Job: carry the output's rotation back through a hollow motor shaft to an encoder ring, and keep the wires inside off that spinning shaft. Heights run along the joint's axis from the output face, toward the encoder.

- Output flange: bore Ø12, from -6 to 6. The part must never slip in it.
- Motor shaft: bore Ø14, from 6.7 to 126, turning at up to 2,020 rpm around the part.
- Steady bearing: bore 12, from 127 to 131. It is slid on over the free end.
- Hub of the magnetic encoder ring: bore Ø12, from 132. An M2.5 set screw at 135.8 points at the axis. The part must end at 137.5.
- Inside: a PTFE wire liner, Ø9.9 outside.

The load is only bearing drag and the wires' twist. 4,000 a year.

This is a long thin tube with two accurate ends. I turn it from 304 stainless tube, which needs no coating on the fits and is practically non-magnetic beside the encoder ring.

The lower end is ground to Ø12.03, a 0.03 mm press fit in the flange, and a shoulder at 6 mm sets its depth. The body is Ø13, which leaves 0.5 mm all round to the motor shaft's bore. From 125 mm up, the free end is ground to Ø11.984, so the steady bearing slides over it with 0.016 mm of play.

The bore is Ø10 for the liner. That leaves walls of 1.5 mm in the body, about 1 mm at the ends and 0.7 mm at the set screw's flat, enough for a part that carries only drag.

A flat 5.7 mm from the axis, from 134 mm to the end, takes the set screw. The hub can't creep round, and any burr stays below the bearing's fit.

CAD program (FreeCAD, mm):

```python
"""Large through-shaft."""

import math
import FreeCAD as App
import Part
from FreeCAD import Vector

PRESS = 0.015
LEAD_IN = 0.5

# z runs from the output face to the cap
gear_z = 10
gear_length = 42
bulkhead = 5
stack = 32
end_turns = 5.5

seat = gear_z + gear_length  # The face that the flexspline's brim is screwed to.
floor = seat + 1 + bulkhead
stack_z = floor + 1 + end_turns
deck = stack_z + stack + end_turns + 1  # The face that carries the end shield.

SPIGOT = 6
SEAL_WIDTH = 4
THROUGH_R = 6
THROUGH_WALL = 1
STEADY_FIT = 0.008
THROUGH_BODY_R, THROUGH_FLAT = 6.5, 5.7  # pressed into the output flange up to its shoulder; a flat for the magnet hub
SHAFT_END = 23
THROUGH_END = 34.5
MAGNET_Z = 29
MAGNET = 2


def chamfered(profile):
    """A closed profile's points; a third number chamfers that corner."""
    points = []
    for before, corner, after in zip(profile[-1:] + profile, profile, profile[1:] + profile[:1]):
        if len(corner) == 2:
            points.append(corner)
            continue
        for other in (before, after):
            share = corner[2] / math.dist(corner[:2], other[:2])
            points.append((corner[0] + share * (other[0] - corner[0]), corner[1] + share * (other[1] - corner[1])))
    return points


def half_section(profile):
    points = [Vector(x, 0, z) for x, z in chamfered(profile)]
    return Part.Face(Part.makePolygon(points + points[:1]))


def turned(profile):
    return half_section(profile).revolve(Vector(0, 0, 0), Vector(0, 0, 1), 360)


def shaft_flat(x, z):
    """On the +x side of a shaft, from that height to its end."""
    return Part.makeBox(10, 20, 20, Vector(x, -10, z))


def through_shaft_seats():
    """Ground: the end that is pressed into the output flange, and the one over which the steady bearing slides."""
    return [(THROUGH_R + PRESS, -SPIGOT, gear_z - SEAL_WIDTH), (THROUGH_R - STEADY_FIT, deck + SHAFT_END - 1, deck + THROUGH_END)]


def through_shaft_profile():
    bore, ((foot, low, shoulder), (r, neck, high)) = THROUGH_R - THROUGH_WALL, through_shaft_seats()
    return [(bore, low, LEAD_IN), (foot, low, 0.3), (foot, shoulder), (THROUGH_BODY_R, shoulder), (THROUGH_BODY_R, neck), (r, neck),
            (r, high, 0.3), (bore, high, 0.3)]


shaft = turned(through_shaft_profile())
shaft = shaft.cut(shaft_flat(THROUGH_FLAT, deck + MAGNET_Z + MAGNET))

result = shaft
Part.show(result)
```
